On the end wall of a driverless carrier, this box covers the bumper's switch and carries two controls on its face. Take the middle of the control socket as datum. The socket's flange is 124 x 40 mm with M4 screws 108 mm apart, and its cable leaves 42 mm to the left and 6 mm down. A reset button for a 16 mm hole stands beside it. The switch mechanism reaches 71 mm to each side, 33 mm up and, when it trips, 48 mm out from the wall; its blade, 34 mm wide, hangs out below, at most 37 mm from the wall. Two M4 posts, 50 mm long, stand on the wall 98 mm to each side and 26 mm down. Room is 260 x 100 mm, and 60 mm out. Yearly need: 160.

The box needs a face for the controls and four walls, and stays open toward the end wall. I fold it as a pan from one 2 mm DC01 blank: 225 x 80 mm and 52 mm deep. Inside it is 50 mm deep, so the face lands on the posts, and just under 2 mm remain in front of the tripped switch. The 225 mm put the reset button 88 mm out, clear of the socket's flange.

The lower wall has a slot 50 mm wide, open toward the end wall and 40 mm deep. The blade hangs through it with 8 mm on each side and 3 mm in front, and the box can be taken off without touching the mechanism. The face has two 4.5 mm holes for the posts' screws, two 5.4 mm holes for clinch nuts under the socket, since 2 mm sheet holds too little M4 thread, a 16.5 mm hole for the button and a 12 mm one for the cable.

CAD program (CadQuery, mm):

```python
"""Switch box. Its face lies on z = 0."""

import cadquery as cq

BOX, BOX_SHEET, BOX_Z = (225, 80, 52), 2, 297
BOX_SCREWS = [(side * 98, 271) for side in (-1, 1)]
SOCKET_SCREWS = 108
SOCKET_CABLE_X = -42
RESET_X, RESET_HOLE = 88, 16.5
BLADE_WIDTH = 50
CLEAR = {3: 3.4, 4: 4.5, 5: 5.5, 6: 6.6, 8: 9, 10: 11, 12: 13.5, 16: 17.5}
CLINCH = {4: (5.4, 7.9, 2), 5: (6.4, 8.7, 2), 6: (8.7, 11, 4)}  # self-clinching nuts: hole, body, height
SIDES = (-1, 1)


def block(x, y, z):
    """A box between pairs of coordinates."""
    return (
        cq.Workplane("XY")
        .box(abs(x[1] - x[0]), abs(y[1] - y[0]), abs(z[1] - z[0]), centered=False)
        .translate((min(x), min(y), min(z)))
    )


def channel(plane, width, height, t):
    """A bent U, with its back on y = 0."""
    x = width / 2
    return (
        cq.Workplane(plane)
        .moveTo(-x, height)
        .lineTo(-x, 2 * t)
        .tangentArcPoint((-x + 2 * t, 0), relative=False)
        .lineTo(x - 2 * t, 0)
        .tangentArcPoint((x, 2 * t), relative=False)
        .lineTo(x, height)
        .lineTo(x - t, height)
        .lineTo(x - t, 2 * t)
        .tangentArcPoint((x - 2 * t, t), relative=False)
        .lineTo(-x + 2 * t, t)
        .tangentArcPoint((-x + t, 2 * t), relative=False)
        .lineTo(-x + t, height)
        .close()
    )


def pan(length, width, height, t):
    """A tray folded from one blank, with its bottom on z = 0 and closed corners."""
    tray = cq.Workplane("XY")
    for plane, across, along, lap in (("YZ", width, length, 0), ("XZ", length, width, t + 0.2)):
        folded = channel(plane, across, height, t).extrude(along / 2 - 2 * t, both=True)
        walls = (
            cq.Workplane(plane)
            .pushPoints([(side * (across - t) / 2, height / 2 + 1.25 * t) for side in SIDES])
            .rect(t, height - 2.5 * t)
            .extrude(along / 2 - lap, both=True)
        )
        folded = folded.union(walls)
        tray = tray.union(folded) if tray.solids().size() else folded
    return tray


box = pan(*BOX, BOX_SHEET).rotate((0, 0, 0), (1, 0, 0), 180)
holes = [(x, z - BOX_Z, CLEAR[4]) for x, z in BOX_SCREWS] + [(side * SOCKET_SCREWS / 2, 0, CLINCH[4][0]) for side in SIDES]
for x, y, d in holes + [(RESET_X, 0, RESET_HOLE), (SOCKET_CABLE_X, -6, 12)]:
    box = box.cut(cq.Workplane("XY").center(x, y).circle(d / 2).extrude(-BOX_SHEET))
box = box.cut(block((-BLADE_WIDTH / 2, BLADE_WIDTH / 2), (-BOX[1] / 2, BOX_SHEET - BOX[1] / 2), (-BOX[2], -12)))  # the blade hangs through

result = box
```
